A landing leg enters the belly of a light aircraft at a slant. Design the cover that hides the hole there without hindering the leg.

1. The leg is a 40 mm tube. Going up, it runs along (−0.39, −0.58, 0.72) in x aft, y right, z up. The cover ends round it at x −995, y 341, z 285.
2. On landing, the leg may spring 15 mm to any side at that point.
3. Near the skin the leg sits in a 64 mm round socket.
4. The hole in the skin is 98 mm across, centred at x −1094, z 442. The skin around it is double-curved.
5. The cover is glued on and painted. It takes no landing load.
6. Thirty a year, for dry outdoor use.

Above all, the leg must never strike its cover. The mouth is 76 mm in bore, which leaves 18 mm all round the 40 mm leg, and it stays open because a seal would be torn at each landing. The leg springs 15 mm, so 3 mm are left for errors in printing and placing; a 70 mm bore would leave nothing for them, and the leg could strike the lip. The outside there is 86 mm, so the lip is 5 mm thick and 10 mm deep, a firm edge at the exposed end.

From the mouth the bell widens toward the skin, which leaves room for the socket's end, with a wall of about 2 mm near the lip. Seen from the side, it ends on the skin in an oval about 230 mm long and 130 mm wide, tilted by 21°. That covers the 98 mm hole and leaves room for glue on every side.

The underside is cut to the skin's surface with a 0.2 mm glue line. This slanted, double-curved shape is printed in PA12 powder, since 30 a year would not repay a mould, and is painted afterwards.

CAD program (build123d, mm):

```python
"""Front right leg fairing."""

import functools
import math
from build123d import *

CUT = Mode.SUBTRACT


def sin(a):
    return math.sin(math.radians(a))


def cos(a):
    return math.cos(math.radians(a))


def tan(a):
    return math.tan(math.radians(a))


POD = [
    (-1490, 670, 0, 670, 0, 670, 670, 0, 0),
    (-1454, 600, 60, 622, 84, 666, 722, 6, 0),
    (-1349, 498, 124, 545, 167, 656, 799, 12, 0),
    (-1180, 402, 203, 488, 255, 645, 920, 18, 0),
    (-955, 316, 297, 455, 338, 629, 1076, 24, 0),
    (-686, 246, 380, 428, 401, 614, 1229, 26, 0),
    (-386, 209, 428, 403, 437, 605, 1346, 26, 0),
    (-70, 209, 426, 402, 444, 612, 1404, 26, 0),
    (246, 272, 383, 444, 425, 675, 1406, 26, 0),
    (546, 383, 316, 527, 381, 773, 1353, 26, 0),
    (815, 515, 245, 632, 316, 854, 1265, 24, 36),
    (1040, 643, 178, 727, 240, 903, 1174, 22, 88),
    (1209, 750, 116, 806, 160, 928, 1099, 19, 130),
    (1314, 820, 58, 856, 80, 941, 1052, 14, 156),
    (1350, 848, 16, 876, 24, 945, 1036, 7.5, 150),
]
FIN = [(2.8, 0), (1.6, 0.03), (1.15, 0.2), (1, 0.6), (0.85, 0.95), (0.4, 1), (0, 1)]  # its flank: share of thickness, share of rise
NOSE, TAIL = -1488, 1346
CHINE = 6  # the chine's place among a section's points
LEG_BOND = 0.2


def pod_row(t):
    """The pod's lines at t, which counts rows from the nose."""
    k = min(int(t), len(POD) - 2)
    first = (POD[1][0], *(2 * a - b for a, b in zip(POD[0][1:], POD[1][1:])))
    last = (POD[-2][0], *(2 * a - b for a, b in zip(POD[-1][1:], POD[-2][1:])))
    s = t - k
    return [b + s * (c - a + s * (2 * a - 5 * b + 4 * c - d + s * (3 * (b - c) + d - a))) / 2 for a, b, c, d in zip(*[first, *POD, last][k:k + 4])]


def solve(f, lo, hi):
    """Where f changes its sign between lo and hi."""
    below = f(lo) < 0
    for _ in range(32):
        mid = (lo + hi) / 2
        lo, hi = (mid, hi) if (f(mid) < 0) == below else (lo, mid)
    return lo


@functools.cache
def pod_station(x):
    return solve(lambda t: pod_row(t)[0] - x, 0, len(POD) - 1)


@functools.cache
def pod_net(t):
    """The points that shape half a section, from keel to crown."""
    x, keel, cy, cz, by, bz, crown, fin, rise = pod_row(t)
    belly = [(cy * s, keel + (cz - keel) * s ** 2.4) for s in (0, 0.1, 0.3, 0.5, 0.7, 0.9, 1)]
    side = [(by - (by - cy) * s ** 2.4, bz - (bz - cz) * s) for s in (0.87, 0.62, 0.37, 0.12)]
    roof = lambda y: bz + (crown - bz) * math.sqrt(1 - (y / by) ** 1.9)
    arc = math.acos(FIN[0][0] * fin / by)
    upper = [(y, roof(y)) for y in (by * math.cos(arc * (k + 0.5) / 10.5) for k in range(10))]
    ridge = [(fin * f, roof(fin * max(f, 0.4)) + max(rise, 0) * h) for f, h in FIN]
    return [Vector(x, y, z) for y, z in belly + side + upper + ridge]


def pod_inset(t, wall):
    net, ahead, out = pod_net(t), pod_net(t + 0.001), []
    for k, (p, q) in enumerate(zip(net, ahead)):
        legs = [b - a for a, b in zip(net[max(k - 1, 0):k + 1], net[max(k, 1):k + 2])]
        m, n = ((q - p).cross(leg).normalized() for leg in (legs[0], legs[-1]))
        out.append(p + (m + n) * (wall / (1 + m.dot(n))))
    return out


@functools.cache
def pod_points(x, wall=0):
    """The same points at x, for a surface that lies wall inside the skin."""
    if not wall:
        return [Vector(x, p.Y, p.Z) for p in pod_net(pod_station(x))]
    nets = [pod_inset(pod_station(x + d), wall) for d in (-wall, 0, wall)]
    share = lambda p, three: math.prod((x - q.X) / (p.X - q.X) for q in three if q is not p)
    return [Vector(x, sum(p.Y * share(p, three) for p in three), sum(p.Z * share(p, three) for p in three)) for three in zip(*nets)]


def fair(points):
    spans = len(points) - 2
    return Edge.make_bspline(points, [0, 0, *range(spans + 1), spans, spans], 2)


def pod_point(x, wall, known, value, upper=True):
    """The point of the section at x whose "Y" or "Z" has that value, on the roof or on the belly."""
    p = pod_points(x, wall)
    curves = [fair(p[:CHINE + 1]), fair(p[CHINE:])]
    at = lambda u: curves[u > 1].position_at(u - (u > 1), PositionMode.PARAMETER)
    beam = 1 + (pod_row(pod_station(x))[5] - p[CHINE].Z) / curves[1].length
    span = (0, 2) if known == "Z" else (beam, 2) if upper else (0, beam)
    return at(solve(lambda u: (at(u).Z if known == "Z" else at(u).Y) - value, *span))


def stations(first, last, count):
    a, b = pod_station(first), pod_station(last)
    return [pod_row(a + (b - a) * k / count)[0] for k in range(count + 1)]


@functools.cache
def pod_half(wall=0):
    """The right half of the pod as a solid; with a wall, its surface lies that far inside the skin, or outside if wall is negative, and it reaches past the middle."""
    sections = []
    for x in stations(NOSE + wall, TAIL - wall, 34):
        p = list(pod_points(x, wall))
        p[0], p[-1] = (Vector(x, -4 if wall > 0 else -2 * bool(wall), q.Z) for q in (p[0], p[-1]))
        sections.append(Face(Wire([fair(p[:CHINE + 1]), fair(p[CHINE:]), Edge.make_line(p[-1], p[0])])))
    with BuildPart() as half:
        loft(sections)
    return half.part


SKID_D = 40
SKID_Y, SKID_FRONT, SKID_REAR = 555, -850, 590  # where the legs' lines meet the runner's
SKID_CANT, LEG_LEAN = 39, 23
LEG_FAIRINGS = {SKID_FRONT: (86, -1050, 450, 110, 68, -14), SKID_REAR: (86, 385, 410, 110, 60, 16)}
LEG_FAIRING_END = {SKID_FRONT: 370, SKID_REAR: 405}  # along the leg
FAIRING_WALL = 2
FAIRING_LIP = 10
LEG_GAP = 18  # a leg springs 15 in its fairing's mouth, and 3 are left for errors in printing and placing


def facing(at, z_dir, x_dir=None):
    return Plane(origin=at, z_dir=z_dir, x_dir=x_dir).location


def skid_place(side):
    return facing((SKID_FRONT, side * SKID_Y, SKID_D / 2), (0, -cos(SKID_CANT), -side * sin(SKID_CANT)), (1, 0, 0))


def leg_place(corner, side, along):
    """z runs up the leg, x lies in the skid's plane and points aft."""
    return skid_place(side) * Pos(corner - SKID_FRONT, 0, 0) * facing((-along * sin(LEG_LEAN), along * cos(LEG_LEAN), 0), (-sin(LEG_LEAN), cos(LEG_LEAN), 0), (cos(LEG_LEAN), sin(LEG_LEAN), 0))


@functools.cache
def fairing(end, axis, mouth, d, x, z, long, high, slope):
    """A bell that leaves a tube at its end and blends into the right side of the shell."""
    end, axis = Vector(end), Vector(axis)
    aft = (Vector(1, 0, 0) - axis * axis.X).normalized()
    up = aft.cross(axis)
    turns = [k * 360 / 28 for k in range(28)]
    circle = lambda r, back=0: [end - axis * back + (aft * cos(a) + up * sin(a)) * r for a in turns]
    foot = lambda k: [pod_point(x + k * long * cos(a), 0, "Z", z + k * (high * sin(a) + long * cos(a) * tan(slope))) for a in turns]
    rim, root = [p + axis * 1.6 for p in foot(1)], [p + axis * 9 for p in foot(0.62)]
    flank = lambda a, b, c: [[p * (1 - t) ** 2 + q * (2 * t * (1 - t)) + r * t ** 2 for p, q, r in zip(a, b, c)] for t in (0, 0.2, 0.4, 0.6, 0.8, 1)]
    outside = flank(circle(d / 2), root, rim)
    inside = flank(circle(d / 2 - FAIRING_WALL, FAIRING_LIP), [p + axis * 7 for p in foot(0.62 - FAIRING_WALL / high)], [p - axis * 6 for p in foot(0.97)])
    lip = [circle(mouth / 2, back) for back in (0, FAIRING_LIP)]
    skin = lambda *rings: Shell.make_loft([Wire(Edge.make_spline(ring, periodic=True, parameters=list(range(29)))) for ring in rings]).faces()
    faces = [*skin(*outside), *skin(outside[-1], inside[-1]), *skin(*inside), *skin(inside[0], lip[1]), *skin(*lip), *skin(lip[0], outside[0])]
    return Solid(Shell(faces)).fix()


@functools.cache
def leg_fairing(corner):
    place = leg_place(corner, 1, LEG_FAIRING_END[corner])
    with BuildPart() as bell:
        add(fairing(tuple(place.position), tuple(-place.z_axis.direction), SKID_D + 2 * LEG_GAP, *LEG_FAIRINGS[corner]))
        add(pod_half(-LEG_BOND), mode=CUT)
    return bell.part


result = leg_fairing(SKID_FRONT)
```
